Please design the seal that keeps drips out of a worn electronics box where a side arm passes through its side wall. We need 200 a year.

Measure depth rearward from the outside of the box's front wall, which is 1.8 mm thick, and height from the arm's middle.
- The arm's tail is 74 mm high, with well-rounded rear corners, and lies between depths 3.0 and 16.4 mm. Its section stays the same along its length.
- The opening in the side wall is 77 mm high and runs from depth 1.9 to 17.9 mm.
- The wall's inner face is flat and free for 5 mm above and below the opening, and for 3.9 mm behind it. The flat begins at depth 4.0 mm; in front of that the wall rounds into the front wall.

Under load the arm twists, and its edges shift by about half a millimetre at the wall. It may also be reset 10 mm further out. Water comes from above and behind; the front faces the wearer's back. Expect sweat and lint.

The seal has to follow a moving arm without holding it, so it is a soft closed-cell foam collar, cut from 4 mm sheet and glued to the inside of the wall.

Its opening is 0.7 mm smaller than the arm above, below and behind. That light squeeze covers the half millimetre of twist, yet lets the arm slide when its width is reset.

The outline is 84 mm high and reaches a depth of 21.4 mm. It overlaps the wall by 3.5 mm beyond the opening, which gives the glue its land. The foam band is 5.7 mm wide above, below and behind the arm.

The collar is a U, open toward the wearer. Only 1.2 mm separates the arm from the front wall, too little for a band of foam. That slit stays unsealed, which I accept because the water comes from above and behind. It also turns the arm's front corners: the collar's legs start at depth 4.0 mm, where the wall becomes flat, so the front 1.0 mm of the arm's upper and lower edges has no foam. Sweat off the wearer's back, or a drip that runs down the wall's front edge, can still enter there. So the collar as drawn falls short at these corners, and its legs must grow by 1.0 mm, to depth 3.0 mm, level with the arm's front: take the `+ 1` out of the last rectangle in the program. At that depth the wall has rounded inward by only 0.24 mm, which the soft foam takes up. The slit itself stays open, and sweat or a drip that runs round the arm's front edge can still enter by it.

The model, in FreeCAD:

```python
"""Arm seal. x runs up the back from the arm's middle; y runs rearward, with the outside of the box's front wall at y = 99."""

from math import cos, pi, sin, sqrt
import FreeCAD as App
import Part
from FreeCAD import Vector

CORE_T = 7.94
CORE_BEND_R = 48
BEND_FROM = 54
BEAM_W = 155  # the arm's middle, as ARM_ROWS and arm_window count height
ARM_FULL = 6
ARM_PLAY = 1.5
ARM_ROWS = [  # upper edge, lower edge, height
    ((-44, 36), (51, -24), 14), ((-24, 59), (56, 8), 14.5), ((0, 83), (59, 38), 14), ((26, 108), (67, 62), 12.5),
    ((52, 134), (80, 84), 11), ((78, 161), (93, 102), 9), ((105, 181), (112, 114), 7.5),
    ((127, 190), (129, 118), 6), ((146, 192), (146, 118), 5.5), ((162, 192), (162, 118), 5.5), ((178, 192), (178, 118), 5.5), ((195, 192), (195, 118), 5.5)]
BOX_FRONT = 99
BOX_WALL = 1.8
BEAM_Z = BEND_FROM + CORE_BEND_R + CORE_T
ARM_SEAL_T = 4
ARM_SEAL_W = 3.5
SEAL_GRIP = 0.7


def crown(place, full, count=16):
    """Half a superellipse, closed by its base; place(across, up) puts it in space, across from -1 to 1 and up from 0 to 1."""
    points = []
    for k in range(count + 1):
        c, s = cos(pi * k / count), sin(pi * k / count)
        r = (abs(c) ** full + abs(s) ** full) ** (-1 / full)
        points.append(place(r * c, r * s))
    curve = Part.BSplineCurve()
    curve.interpolate(Points=points, Parameters=[float(k) for k in range(count + 1)])
    base = Part.LineSegment(points[-1], points[0])
    return Part.Wire([curve.toShape(), base.toShape()])


def arm_window(more):
    """Round the arm's tail, so much larger above, below and behind: x up the back, with the arm's middle at BEAM_W, and y rearward."""
    upper, lower, height = ARM_ROWS[-1]
    low, high, near, far = lower[1] - more, upper[1] + more, BOX_FRONT + BOX_WALL + 0.1, BEAM_Z + height + more
    r = 4 + more
    d = r - r / sqrt(2)  # from the corner's sides to the middle of its arc
    edges = [
        Part.LineSegment(Vector(low, near, 0), Vector(high, near, 0)),
        Part.LineSegment(Vector(high, near, 0), Vector(high, far - r, 0)),
        Part.Arc(Vector(high, far - r, 0), Vector(high - d, far - d, 0), Vector(high - r, far, 0)),
        Part.LineSegment(Vector(high - r, far, 0), Vector(low + r, far, 0)),
        Part.Arc(Vector(low + r, far, 0), Vector(low + d, far - d, 0), Vector(low, far - r, 0)),
        Part.LineSegment(Vector(low, far - r, 0), Vector(low, near, 0)),
    ]
    return Part.Face(Part.Wire([e.toShape() for e in edges]))


seal = arm_window(ARM_PLAY + ARM_SEAL_W).translated(Vector(-BEAM_W, 0, 0)).extrude(Vector(0, 0, ARM_SEAL_T))

(_, upper), (_, lower), height = ARM_ROWS[-1]
under = CORE_T + 2
arm = Part.Face(crown(lambda across, up: Vector(across * ((upper - lower) / 2 - SEAL_GRIP), BEAM_Z - under + up * (height + under - SEAL_GRIP), 0), ARM_FULL, 24))
seal = seal.cut(arm.extrude(Vector(0, 0, ARM_SEAL_T)))

reach = BEAM_Z - CORE_T - BOX_FRONT + 1
seal = seal.cut(Part.makeBox(2 * BEAM_W, 2 * reach, ARM_SEAL_T, Vector(-BEAM_W, BOX_FRONT - reach, 0)))

result = seal
Part.show(result)
```
